Design the flat inner wall of a finger guard that rises 90 mm with a robot's lift. A crossbar that drives the lift has to enter through it. Lowered positions: y rearward from the robot's middle, z from the floor.

- The wall closes a steel sheet box between end walls whose inner faces are at y -120 and 157. The box hangs from a steel frame at z 119, and its lower edge is at z 23.
- The crossbar's end spans z 22 to 63 and never changes height. It spans y 118 to 150 with the lift down.
- As the wall rises, the bar moves forward: by 13 mm at 40 mm of lift, by 42 mm at the top.
- A sliding gate covers the bar's opening. It runs on two posts of 4.2 mm diameter at y 106 and 146, z 71, fixed in this wall.
- The opening should reach no further up or forward than the bar needs.
- 200 a year, indoors, no load but knocks.

The wall is a plain 2 mm DC01 sheet, laser-cut, 277 mm long and 96 high. It fits between the end walls and is welded to them and to the frame. As a separate piece it can take the gate's posts before the box is closed.

The bar needs a gateway open at the bottom, since the wall lifts off over it. Its top edge is at z 65, 2 mm above the bar. Rearward it runs out to the end of the sheet, which saves a narrow strip behind the bar.

How far forward it must go depends on the motion. After 40 mm of lift the wall's lower edge is at z 63, level with the bar's top, and from there the bar passes underneath. Its front edge has then only reached about y 104. So the gateway starts at y 102, not at the end of the bar's travel.

The posts press into 4.2 mm holes, which leaves about 4 mm of sheet above the gateway. The gateway's front corners have a 2 mm radius.

The model, in CadQuery:

```python
"""Shroud wall, lowered. Its x is the robot's y; its y points up, from half the wall's height at z 71."""

import cadquery as cq

SIDES = (1, -1)  # rear, front
HEIGHT = 136
PLATE_T = 12
PLATE_Z = HEIGHT - PLATE_T
POST_D = 4.2
FRAME_T = 5
FRAME_Z = PLATE_Z - FRAME_T
SHROUD_T = 2
SHROUD_Y0 = -122
SHROUD_Y1 = 159
SHROUD_H = 96
SHROUD_Z = FRAME_Z - SHROUD_H / 2
GATEWAY_Y, GATEWAY_Z = 102, 65
GATE_Y = 126
GATE_PITCH = 40
GATE_POSTS = [(GATE_Y + a * GATE_PITCH / 2, 0) for a in SIDES]

front, rear, top, lintel = SHROUD_Y0 + SHROUD_T, SHROUD_Y1 - SHROUD_T, SHROUD_H / 2, GATEWAY_Z - SHROUD_Z
wall = (
    cq.Workplane("XY")
    .polyline([(front, -top), (GATEWAY_Y, -top), (GATEWAY_Y, lintel), (rear, lintel), (rear, top), (front, top)])
    .close()
    .extrude(SHROUD_T)
    .edges("|Z and (not <X) and (not >X)")
    .fillet(2)
    .faces(">Z")
    .workplane(origin=(0, 0, 0))
    .pushPoints(GATE_POSTS)
    .hole(POST_D)
)

result = wall
```
